Thin leads bow round the rear end of a servo motor, close to a nut that turns with the shaft at up to 7,000 rpm, and this part keeps them off it. It sits on the resolver's fixed body, 48 across; from the body's rear face the nut, 18.5 across its corners, and the shaft's tail reach back 12.5, and the motor's cover lies at 13.5. A plug beside the body comes within 26.1 of the axis and ends 4 mm in front of that rear face; the part must come off by hand for service and works in air that the motor warms. We need 10,000 a year.

A cone lets the leads slide round it with no corner to catch on. It narrows from the resolver's body to a nose 30 across, which leaves more than 5 mm round the nut and gives the leads more room the further back they bow.

Its skirt reaches 6 mm over the body with a light press of about 0.08, loose enough for fingers, and a ledge inside stops on the body's rear face. The nose ends 13 behind that face, 0.5 short of the cover. Even if the press fit relaxes with heat, the guard can't travel far enough to leave its seat.

The wall is about 1.5 at the skirt, so the outside stays within 25.6 of the axis and passes the plug. Glass-filled polyamide keeps its shape in the warmth. All faces draw one way or the other, so a plain two-part mould does it.

CAD program (CadQuery, mm):

```python
"""Resolver guard. A cone that keeps the leads off the nut. It stops on the resolver's end.

z runs backward along the axis from the motor's mounting face; the rear face of the resolver's body lies at z = 187.
"""

import cadquery as cq

BODY_LENGTH = 203
COVER_WALL = 2.5
RESOLVER_Z, RESOLVER_L = 162, 25
RESOLVER_BODY_D = 48
GUARD_Z, GUARD_WALL = 181, 1.5
GUARD_END = BODY_LENGTH - COVER_WALL - 0.5  # the cover keeps it on
GUARD_NOSE_D = 30
GUARD_PRESS = 0.08


def half_section(points, rounds=()):
    """A section (radius, z) to revolve about z; rounds: (index of a point, radius)."""
    section = cq.Sketch().polygon([*points, points[0]])
    for index, radius in rounds:
        corner = cq.selectors.NearestToPointSelector((*points[index], 0))
        section = section.reset().vertices(corner).fillet(radius)
    return section.reset()


r, nose, end = (RESOLVER_BODY_D - GUARD_PRESS) / 2, GUARD_NOSE_D / 2, RESOLVER_Z + RESOLVER_L
guard = (
    cq.Workplane("XZ")
    .placeSketch(half_section([
        (r + GUARD_WALL + 0.1, GUARD_Z), (r + GUARD_WALL - 0.05, end + 0.3), (nose, GUARD_END), (nose - 1.6, GUARD_END), (nose - 1.55, GUARD_END - 1),
        (r - 1.2, end), (r - 0.03, end), (r + 0.03, GUARD_Z + 0.8), (r + 0.4, GUARD_Z),
    ], rounds=[(1, 2)]))
    .revolve(360, (0, 0, 0), (0, 1, 0))
)

result = guard
```
